Both polishing units of a floor robot hang from this part, which rocks by 1.5 degrees each way on a cross pin at its middle. From that middle, the units stand at 173 mm to each side. Each has a 61.95 mm spigot, 8 mm long, that enters from above, and four M8 bolts on an 80 mm circle. Two lugs for the pin are fixed underneath by M8 bolts at ±16 mm along and ±29.7 mm across. Two 25.4 mm posts pass at ±70 mm without touching; the pin lies about 25 mm below the top face. Each unit weighs some 30 kg and hangs freely when raised. The part then rises between frame beams, into a room 540 mm long and 190 wide. The two spindles must stay parallel. One per machine, 300 a year.

With a unit hanging at each end, the plate is a beam on the lugs. About 300 N at 148 mm from the lug's edge gives 44 N m.

A flat S235 plate, 474 × 124 mm and 9.5 mm thick, has a section modulus of 124 × 9.53² / 6 = 1,877 mm³ there, so the stress is 24 MPa. It sags by about 0.2 mm. The thickness also swallows the 8 mm spigots whole. A folded thinner sheet would save weight, but it would give the spigots less to sit in.

The outline and the bolt holes are laser-cut. The two 62 mm pilots are then bored in one set-up, because they set the spindles' spacing. A chamfer leads the spigots in. The post holes are 30 mm: rocking shifts the plate by 25 × sin 1.5° = 0.7 mm, and there are 2.3 mm all round. The corners are rounded to 40 mm.

The part in CadQuery (millimetres):

```python
"""Carrier."""

import math
import cadquery as cq

SIDES = (1, -1)  # the robot's left, then its right
LEAD_IN = 0.5
CLEAR = {3: 3.4, 4: 4.5, 5: 5.5, 6: 6.6, 8: 9, 10: 11, 12: 13.5}  # ISO 273 clearance holes
HEAVY = 9.53
PAD_X = 173
CARRIER_HALF = 237
CARRIER_W = 124
HOUSING_PILOT = 62
HOUSING_PCD = 80
ROCKER = (190, 38.1, 25.4)
ROCKER_LUG = (50, 19.05, 31.75)
ROCKER_BOLT_X = 16
GUIDE_X = 70


def circle_of(count, pcd, start=0):
    return [(pcd / 2 * math.cos(a), pcd / 2 * math.sin(a)) for a in (math.radians(start + 360 * k / count) for k in range(count))]


def corners(across, along):
    return [(sx * across / 2, sy * along / 2) for sx in SIDES for sy in SIDES]


HOUSING_HOLES = circle_of(4, HOUSING_PCD, 45)
ROCKER_LUG_Y = (ROCKER[1] + ROCKER_LUG[1]) / 2 + 1.1  # a bush's flange and its play lie between
ROCKER_BOLTS = corners(2 * ROCKER_BOLT_X, 2 * ROCKER_LUG_Y)

result = (
    cq.Workplane("XY")
    .rect(2 * CARRIER_HALF, CARRIER_W)
    .extrude(-HEAVY)
    .edges("|Z")
    .fillet(40)
    .faces(">Z")
    .workplane(origin=(0, 0, 0))
    .pushPoints([(s * PAD_X, 0) for s in SIDES])
    .cskHole(HOUSING_PILOT, HOUSING_PILOT + 2 * LEAD_IN, 90)
    .pushPoints([*ROCKER_BOLTS, *((s * PAD_X + x, y) for s in SIDES for x, y in HOUSING_HOLES)])
    .hole(CLEAR[8])
    .pushPoints([(s * GUIDE_X, 0) for s in SIDES])
    .hole(30)  # the guide posts pass freely
)
```
